- Job: anchors an M8 stud anywhere along a closed-ended aluminium slot, fitted from the front with one spanner.
- Slot, depths from the profile's face: mouth 10.2 mm wide, 0 to 6 mm; cavity 20 mm wide from 6 mm, taken as upright to 8.9 mm, then narrowing at 45° to the floor at 13 mm. Lip edges are rounded.
- Above the face: clamped parts 2 to 8 mm thick with 9 mm holes, then a nut 8 mm high, fully engaged. Stud at most 21 mm out.
- Motion: turns clockwise, seen from the tip, and stops within 5° of square across the slot.
- Load: 15.6 kN of tension with 12 Nm of thread torque, without yielding.
- Must make electrical contact with the anodised profile, for earthing, and resist creep along the slot. Damp indoor air.
- The maker's header forms round or convex outlines only, one in the die and one at the trimmer.
- 1,000,000 a year.

Tension and torque together put about 540 MPa in an M8 thread, so the bolt is 23MnB4 hardened to class 8.8, which yields at 640 MPa. Zinc plating resists the damp.

A million a year calls for cold heading. The die forms a round head and the neck; the trimmer cuts the head to 9.7 mm wide, to pass the mouth. Its 19.4 mm length turns inside the cavity, and 45° end slopes clear the narrowing walls.

The 9.8 x 9.4 mm neck has two 4.6 mm cam corners that sweep past the walls and two tight corners that stop it at about 93°. At 3.3 mm high it stays below the face.

Nine crests on each shoulder, 0.25 mm high, bite through the oxide. They run along the head, so across the slot when locked. The header can't form them, so the grooves between them are cut before hardening.

A length of 25 mm from the groove roots leaves about 19 mm of stud outside. The thread is rolled on a 7.1 mm shank.

The part in build123d (millimetres):

```python
"""T-bolt, tip up, with the crown of its head at z = 0; once tightened, the profile's face is at about z = 11."""

from math import sqrt
from build123d import *

THREAD_D = 8
LENGTH = 25  # from the ridges' roots to the tip
SHANK_D = 7.1  # rolling diameter, in the middle of the 6g pitch diameter, with room for zinc
PLAIN_L = 2  # left unrolled above the neck; the full thread begins right above it
SHANK_FILLET = 0.4
TIP_CHAMFER = 0.6
HEAD_L = 19.4  # round ends, so that it turns in the slot
HEAD_W = 9.7  # trimmed sides, without the hairline where die and punch meet
HEAD_H = 5  # with the ridges
HEAD_CORNER_R = 1
BEVEL = 2.7  # at 45 degrees, clear of the slot's narrowing walls; as a headed cone it takes more off the corners
BEVEL_BLEND = 2  # into the ends and into the flat crown
SHOULDER_EDGE_R = 0.6
NECK_L = 9.8
NECK_W = 9.4
NECK_H = 3.3
NECK_FILLET = 0.4  # at its foot, as under an M8 head (ISO 885); the lips' rounded edges clear it
CAM_R = 4.6  # passes a mouth of 10.0
STOP_R = 0.8
NECK_D = 13  # takes in the stop corners
NECK_CHAMFER = 0.8  # on the tops of the stop corners
GROOVES = 8  # on each shoulder; they leave crests under 0.1 wide
GROOVE_PITCH = 1.2
GROOVE_DEPTH = 0.25
GROOVE_R = 0.75  # round roots and ends; the header coins only rings, so these straight grooves are cut
GROOVE_GAP = 1  # from the neck to the centre of a groove's end, which stays clear of the fillet
NECK_TOP = HEAD_H + NECK_H
ROOT_Z = HEAD_H - GROOVE_DEPTH
THREAD_Z = NECK_TOP + PLAIN_L
TIP_Z = ROOT_Z + LENGTH
GROOVE_YS = [(i - (GROOVES - 1) / 2) * GROOVE_PITCH for i in range(GROOVES)]
GROOVE_ENDS = [(sqrt((NECK_L / 2 + GROOVE_GAP) ** 2 - min(y, 0) ** 2), y) for y in GROOVE_YS]


def blank_section():
    """Half section (r, z) of head, neck and unrolled shank."""
    crown, bevel_top = (HEAD_L / 2 - BEVEL, 0), (HEAD_L / 2, BEVEL)
    rim, shank_foot = (HEAD_L / 2, HEAD_H), (SHANK_D / 2, NECK_TOP)
    tip_r = THREAD_D / 2 - TIP_CHAMFER
    with BuildSketch() as section:
        Polygon((0, 0), crown, bevel_top, rim, (NECK_D / 2, HEAD_H),
                (NECK_D / 2, NECK_TOP - NECK_CHAMFER), (NECK_D / 2 - NECK_CHAMFER, NECK_TOP), shank_foot,
                (SHANK_D / 2, TIP_Z - (SHANK_D / 2 - tip_r)), (tip_r, TIP_Z), (0, TIP_Z), align=None)
        for corner, radius in ((crown, BEVEL_BLEND), (bevel_top, BEVEL_BLEND),
                               (rim, SHOULDER_EDGE_R), (shank_foot, SHANK_FILLET)):
            fillet(section.vertices().sort_by_distance(corner)[0], radius)
    return section.face()


def head_outline():
    with BuildSketch() as outline:
        Circle(HEAD_L / 2)
        Rectangle(2 * HEAD_L, HEAD_W, mode=Mode.INTERSECT)
        fillet([v for v in outline.vertices() if abs(v.Y) > HEAD_W / 4], HEAD_CORNER_R)
    return outline.face()


def neck_outline():
    with BuildSketch() as outline:
        Rectangle(NECK_L, NECK_W)
        cams = [v for v in outline.vertices() if v.X * v.Y < 0]
        fillet([v for v in outline.vertices() if v.X * v.Y > 0], STOP_R)
        fillet([outline.vertices().sort_by_distance(v)[0] for v in cams], CAM_R)
    return outline.face()


def groove():
    """A round groove along +x, with the centre of its ball end at the origin."""
    with BuildPart() as flute:
        with BuildSketch():
            SlotCenterPoint((HEAD_L / 4, 0), (0, 0), 2 * GROOVE_R)
            split(bisect_by=Plane.XZ)
        revolve(axis=Axis.X)
    return flute.part


def headed_blank():
    """A round head with the cam neck on it."""
    section, neck = blank_section(), neck_outline()
    with BuildPart() as blank:
        with BuildSketch(Plane.XZ):
            add(section)
        revolve(axis=Axis.Z)
        with BuildSketch(Plane.XY.offset(HEAD_H)):
            Circle(HEAD_L)
            add(neck, mode=Mode.SUBTRACT)
        extrude(amount=NECK_H, mode=Mode.SUBTRACT)
        shoulder = blank.faces().filter_by(Plane.XY).sort_by(Axis.Z)[1]
        fillet(shoulder.inner_wires()[0].edges(), NECK_FILLET)
    return blank.part


blank, head, flute = headed_blank(), head_outline(), groove()
with BuildPart() as bolt:
    add(blank)
    # Sides of the head
    with BuildSketch():
        Circle(HEAD_L)
        add(head, mode=Mode.SUBTRACT)
    extrude(amount=NECK_TOP, mode=Mode.SUBTRACT)
    # Thread
    with BuildSketch(Plane.XY.offset(THREAD_Z)):
        Circle(THREAD_D / 2)
    extrude(amount=TIP_Z - THREAD_Z)
    chamfer(bolt.faces().sort_by(Axis.Z)[-1].edges(), TIP_CHAMFER)
    # Ridges on both shoulders
    with PolarLocations(0, 2), Locations([(x, y, ROOT_Z + GROOVE_R) for x, y in GROOVE_ENDS]):
        add(flute, mode=Mode.SUBTRACT)

result = bolt.part
```
